- **Job:** closes and seals a sample tube by hand, and carries a colour insert 9.9 across and 4.9 high in its top.
- **Datum:** the tube's rim, 11.1 outside and 10.1 inside. Sizes in mm; depths run down from it.
- **Seat in the tube's mouth:** a 3° cone, 9.69 across at 1.6 deep and 9.6 at 2.5; held to ±0.05.
- **Neck:** 11.1 across, medical polypropylene. Two right-hand ridges, 12.3 across, crests 0.75 wide, 25° flanks, lead 4. They start 1.3 deep at 105° and 285° and end 6.7 deep.
- **Shoulder:** 12.4 across, 7.6 deep; the cap mustn't rest on it.
- **Room:** 7.5 above the rim; neighbouring vials at 15 pitch.
- **Shop limit:** inside helical grooves up to 0.39 deep.
- **Duty:** 0.4 N m by gloved hand; 95 kPa inside; −196 to 121 °C.
- **Quantity:** 10 million a year.

A separate rubber seal would shrink differently from the neck, so the cap seals with its own lip, moulded in the neck's PP.

The lip hangs 2.4 mm from a 1.5 mm cross wall. Its knee is 9.84 mm across, 0.15 mm over the seat, and its tip slopes at 10° to enter easily. The rim lands on the cross wall, which is the stop; the mouth clears the shoulder by 0.2 mm a side.

The thread is two grooves, 12.5 mm across and 0.39 mm deep, the shop's limit. They overlap the ridges by 0.29 mm a side, with 0.2 mm of axial play. They run out at the mouth so that the mould's core can unscrew, and the lip narrows to its tip for the same reason.

Outside, 42 flutes give grip and hold the cap while the core turns. The cap is 14.6 mm wide, inside the 15 mm pitch, and leaves about 0.6 mm of wall between flute and groove. The recess tapers from 10.0 to 9.8 mm, so the insert wedges.

CAD program (CadQuery, mm):

```python
"""Cap, mouth down: z = 0 is its mouth, and the tube's rim seats at z = 7.8.

HEIGHT, TUBE_H, CAP_Z and THREAD_TOP are heights above the tube's foot.
"""

import cadquery as cq
from math import cos, radians, sin, tan

HEIGHT = 49
DRAFT = 1
EDGE_R = 0.2
CORNER_R = 0.3
SEAL_R = 0.1
TUBE_H = 42.5
MOUTH_D, MOUTH_H, MOUTH_TAPER = 9.6, 2.5, 3  # the lip's conical seat, from its narrow end
CAP_H, CAP_D, GRIP_H, GRIP_TOP_D = 14.3, 14.6, 12.5, 14.0
SHOULDER_D, SHOULDER_H, SHOULDER_R, COLLAR_D, TOP_DRAFT = 13.3, 13.4, 0.5, 11.6, 5
RECESS_D, RECESS_DEPTH = 10.0, 5.0  # takes the colour insert, which is sold apart
FLUTES_A_SIDE, FLUTE_DEPTH, BAND_H = 21, 0.25, 0.9
PANEL_ANGLE, PANEL_ARC = 258, 38  # two plain panels
CAP_MOUTH_D, CAP_MOUTH_H, COUNTERSINK_H = 12.8, 0.8, 0.5
LIP_H, LIP_ROOT_WALL, LIP_TIP_WALL, LIP_DRAFT, LIP_LEAD_IN = 2.4, 0.7, 0.5, 0.5, 10
KNEE_DROP, SQUEEZE = 1.6, 0.15  # the lip seals where its two slopes meet; squeeze on the diameter
PITCH = 2
STARTS = 2
THREAD_TOP = 41.2
THREAD_END = 285
RUN_OUT = 20
THREAD_D, CREST_W, FLANK, ROOT_DEPTH = 12.3, 0.75, 25, 0.1
PLAY, BACKLASH = 0.2, 0.2  # over the neck's crests, and along the axis
GROOVE_DEPTH = 0.39  # the deepest inside helix that the shop moulds
GROOVE_ARC, OVERRUN = 720, 25  # the cap's grooves are open at its mouth and outrun the neck's ridges
LEAD = PITCH * STARTS
CAP_Z = HEIGHT - CAP_H
SEAT = TUBE_H - CAP_Z  # where the rim stops the cap
FLOOR = CAP_H - RECESS_DEPTH
GROOVE_D = THREAD_D + PLAY
CAP_BORE_D = GROOVE_D - 2 * GROOVE_DEPTH


def lean(height, angle=DRAFT):
    """How far a face at that angle to the axis moves sideways over a height."""
    return height * tan(radians(angle))


SEAL_D = MOUTH_D + 2 * lean(MOUTH_H - KNEE_DROP, MOUTH_TAPER)
KNEE_D = SEAL_D + SQUEEZE


def round_corners(sketch, radius, *points):
    """Fillet the sketch's vertices at those points."""
    for x, y in points:
        sketch = sketch.reset().vertices(cq.selectors.NearestToPointSelector((x, y, 0))).fillet(radius)
    return sketch.reset()


def thread_ridge(wall_d, crest_d, crest_w, arc):
    """One start, rooted in a round wall. It runs out at both ends, the upper one on +x at z = 0."""
    root, crest = wall_d / 2 - ROOT_DEPTH, crest_d / 2
    base, tip = crest_w / 2 + lean(crest - root, FLANK), crest_w / 2 - lean(ROOT_DEPTH, FLANK)
    helix = cq.Wire.makeHelix(LEAD, LEAD * arc / 360, root)
    ridge = (
        cq.Workplane("XZ")
        .polyline([(root, -base), (crest + ROOT_DEPTH, -tip), (crest + ROOT_DEPTH, tip), (root, base)])
        .close()
        .sweep(cq.Workplane(obj=helix), isFrenet=True)
        .intersect(cq.Workplane("XY").cylinder(HEIGHT, crest))
    )
    for end, way in ((0, 1), (arc, -1)):
        low = cq.Vector((root + wall_d / 2) / 2, 0)
        high = cq.Vector(crest * cos(radians(RUN_OUT)), way * crest * sin(radians(RUN_OUT)))
        past = (high - low) * 0.2
        ridge = ridge.cut(
            cq.Workplane("XY")
            .transformed(offset=(0, 0, LEAD * end / 360), rotate=(0, 0, end))
            .polyline([low - past, high + past, cq.Vector(3 * crest - 2 * root, 0) - past])
            .close()
            .extrude(PITCH, both=True)
        )
    return ridge.rotate((0, 0, 0), (0, 0, 1), -arc).translate((0, 0, -LEAD * arc / 360))


groove = thread_ridge(CAP_BORE_D, GROOVE_D, CREST_W + BACKLASH - lean(PLAY, FLANK), GROOVE_ARC)

# Skirt, collar and cross wall. The lip hangs from this wall and narrows all the way to its tip, so it draws freely
root, tip = KNEE_D / 2 + lean(KNEE_DROP, LIP_DRAFT), KNEE_D / 2 - lean(LIP_H - KNEE_DROP, LIP_LEAD_IN)
lip = ((root - LIP_ROOT_WALL, SEAT), (tip - LIP_TIP_WALL, SEAT - LIP_H), (tip, SEAT - LIP_H),
       (KNEE_D / 2, SEAT - KNEE_DROP), (root, SEAT))
bore = (CAP_BORE_D / 2, SEAT), (CAP_BORE_D / 2, CAP_MOUTH_H + COUNTERSINK_H), (CAP_MOUTH_D / 2 - lean(CAP_MOUTH_H), CAP_MOUTH_H)
mouth = (CAP_MOUTH_D / 2, 0), (CAP_D / 2, 0)
shoulder = (GRIP_TOP_D / 2, GRIP_H), (SHOULDER_D / 2, GRIP_H), (SHOULDER_D / 2 - lean(SHOULDER_H - GRIP_H, TOP_DRAFT), SHOULDER_H)
collar = (COLLAR_D / 2, SHOULDER_H), (COLLAR_D / 2 - lean(CAP_H - SHOULDER_H, TOP_DRAFT), CAP_H)
recess = (RECESS_D / 2, CAP_H), (RECESS_D / 2 - lean(RECESS_DEPTH), FLOOR)
wall = cq.Sketch().polygon(
    [(0, SEAT), *lip, *bore, *mouth, *shoulder, *collar, *recess, (0, FLOOR), (0, SEAT)]
)
wall = round_corners(wall, SHOULDER_R, shoulder[2])
wall = round_corners(wall, CORNER_R, lip[0], collar[1], *recess)
wall = round_corners(wall, EDGE_R, lip[2], bore[0], *mouth, collar[0])
wall = round_corners(wall, SEAL_R, lip[4])
cap = cq.Workplane("XZ").placeSketch(wall).revolve(360, (0, 0, 0), (0, 1, 0))

# Flutes, between the two panels
flute = (
    cq.Workplane("XY", origin=(0, 0, BAND_H))
    .moveTo((CAP_D + (GRIP_TOP_D - CAP_D) * BAND_H / GRIP_H) / 2, 0)
    .polygon(4, 2 * FLUTE_DEPTH)
    .workplane(offset=GRIP_H - BAND_H)
    .moveTo(GRIP_TOP_D / 2, 0)
    .polygon(4, 2 * FLUTE_DEPTH)
    .loft()
)
for side in (0, 180):
    cap = cap.cut(
        cq.Workplane("XY")
        .polarArray(0, PANEL_ANGLE + side + PANEL_ARC / 2, 180 - PANEL_ARC, FLUTES_A_SIDE)
        .eachpoint(lambda loc: flute.val().moved(loc))
    )

# Thread: grooves that the core screws out of; their lower flanks bear on the neck's ridges when the rim is seated
groove = groove.translate((0, 0, THREAD_TOP - CAP_Z + BACKLASH / 2 + LEAD * OVERRUN / 360))
for start in range(STARTS):
    cap = cap.cut(groove.rotate((0, 0, 0), (0, 0, 1), THREAD_END + OVERRUN + 360 * start / STARTS))

result = cap
```
